A motor shaft in a robot joint turns at up to 2430 rpm round a 27 mm tube that passes through it. Along the axis from its front end it carries: a gear's wave generator at 0–18 mm, bore 44; a rubber seal at 45–49; a 45 x 58 x 7 ball bearing at 51–58; a magnet ring at 68–106, bore 58; a second such bearing at 117–124; a brake disc at 127–155, bore 44; and an encoder ring at 155–158, bore 42. The wave generator and the disc each have one flat in the bore, 21.2 mm from the axis. The wave generator is also bonded on, which holds it along the axis. The brake puts up to 12 N m on the shaft. Both bearings are pressed on before the shaft goes in, the front one over the seal's place. The yearly need is 200.

The neighbours fix most diameters, so the work is in their order and surfaces. I turn the shaft from 42CrMo4 hollow bar at about 30 HRC, 158 mm long. The 33 mm bore leaves 3 mm all round the tube.

A seal lip at 2430 rpm runs at 5.7 m/s and would wear a soft track. The track is therefore induction hardened and ground with the seats. It measures 44.9 mm, a little under the bearing seat, so the front bearing slides over it without marking it. A 2 mm cone before it spreads the lip gently.

The bearing seats are ground to 45.012 mm for a light press fit. A 61 mm collar, 3 mm long, stops the magnet ring, which is bonded on.

Two milled flats, 0.8 mm deep, drive the wave generator and the brake disc. Keyways would cut deeper into the wall. Torsion is about 1 MPa at 12 N m, so strength sets nothing here.

The part in FreeCAD (millimetres):

```python
"""Large rotor shaft. Its front end lies at z = 7, and z runs toward the encoder ring."""

import FreeCAD as App
import Part
from FreeCAD import Vector

BEARINGS = {6802: (15, 24, 5), 6804: (20, 32, 7), 6805: (25, 37, 7), 6807: (35, 47, 7), 6809: (45, 58, 7)}
LEAD_IN = 0.5
PLAY = 0.04  # comes off pilots and bonded seats
TRUE = 0.02  # comes off what centres the wave generator in its gear: H6 on h6
GRIP = 0.012  # bearing seats: k5 on a shaft
RING_GRIP = 0.03  # under an encoder ring's steel hub: p6 in H7

SHIELD_T = 10
FLAT_DEPTH = 0.8
TRACK_UNDER = 0.1
SEAL_LEAD = 2

gear_length = 58
spline_length = 24
stack = 38
winding = 8
rotor_bore = 58
bearing = 6809
shaft_bore = 33
brake_length = 27
tube_seal = (47, 6)  # in the wave generator, on the hollow shaft: outside, width

# z runs from the output face (0) toward the cap
shaft_d = BEARINGS[bearing][0]
z_rotor = 1 + tube_seal[1]
z_floor = gear_length + BEARINGS[bearing][2]
z_stack = z_floor + 2 + winding
z_case = z_stack + stack + winding + 3
z_shield = z_case + SHIELD_T
z_brake = z_shield + brake_length


def section(*corners):
    """The half section of a round piece, from corners (diameter, z) or (diameter, z, chamfer)."""
    at = [Vector(c[0] / 2, 0, c[1]) for c in corners]
    points = []
    for i, corner in enumerate(corners):
        if len(corner) > 2:
            before = (at[i - 1] - at[i]).normalize()
            after = (at[(i + 1) % len(at)] - at[i]).normalize()
            points += [at[i] + before * corner[2], at[i] + after * corner[2]]
        else:
            points.append(at[i])
    return Part.Face(Part.makePolygon(points + [points[0]]))


def rotor_seats():
    """What is ground: (diameter, from, to) under the wave generator, the input seal, both bearings and the encoder ring. The front bearing slides over the seal's track."""
    z_cam, z_seat = spline_length + 1, gear_length - 1
    return ((shaft_d - 1 - TRUE, z_rotor, z_cam), (shaft_d - TRACK_UNDER, z_cam + SEAL_LEAD, z_seat), (shaft_d + GRIP, z_seat, z_floor),
            (shaft_d + GRIP, z_case, z_shield), (shaft_d - 3 + RING_GRIP, z_brake + 1, z_brake + 4))


def rotor_shaft_section():
    (cam, _, z_cam), (track, z_track, z_seat), (seat, _, _), _, (ring, z_ring, z_end) = rotor_seats()
    hub, shoulder, magnets = shaft_d - 1 - PLAY, shaft_d + 3.5, rotor_bore - PLAY
    return section((shaft_bore, z_rotor, 0.3), (cam, z_rotor, LEAD_IN), (cam, z_cam), (track, z_track), (track, z_seat), (seat, z_seat + LEAD_IN), (seat, z_floor),
                   (shoulder, z_floor), (shoulder, z_stack - 3), (rotor_bore + 3, z_stack - 3, 0.3), (rotor_bore + 3, z_stack, 0.3), (magnets, z_stack),
                   (magnets, z_stack + stack, LEAD_IN), (shoulder, z_stack + stack), (shoulder, z_case), (seat, z_case), (seat, z_shield, 0.3),
                   (hub, z_shield), (hub, z_ring, 0.3), (ring, z_ring), (ring, z_end, 0.3), (shaft_bore, z_end, 0.3))


def shaft_flats():
    """From and to along the axis: the flats that drive the wave generator and the brake disc."""
    return (1, spline_length + 1), (z_shield, z_brake + 1)


flat_x = (shaft_d - 1) / 2 - FLAT_DEPTH

shaft = rotor_shaft_section().revolve(Vector(0, 0, 0), Vector(0, 0, 1), 360)
for start, end in shaft_flats():
    shaft = shaft.cut(Part.makeBox(2, shaft_d, end - start, Vector(flat_x, -shaft_d / 2, start)))

result = shaft.removeSplitter()
Part.show(result)
```
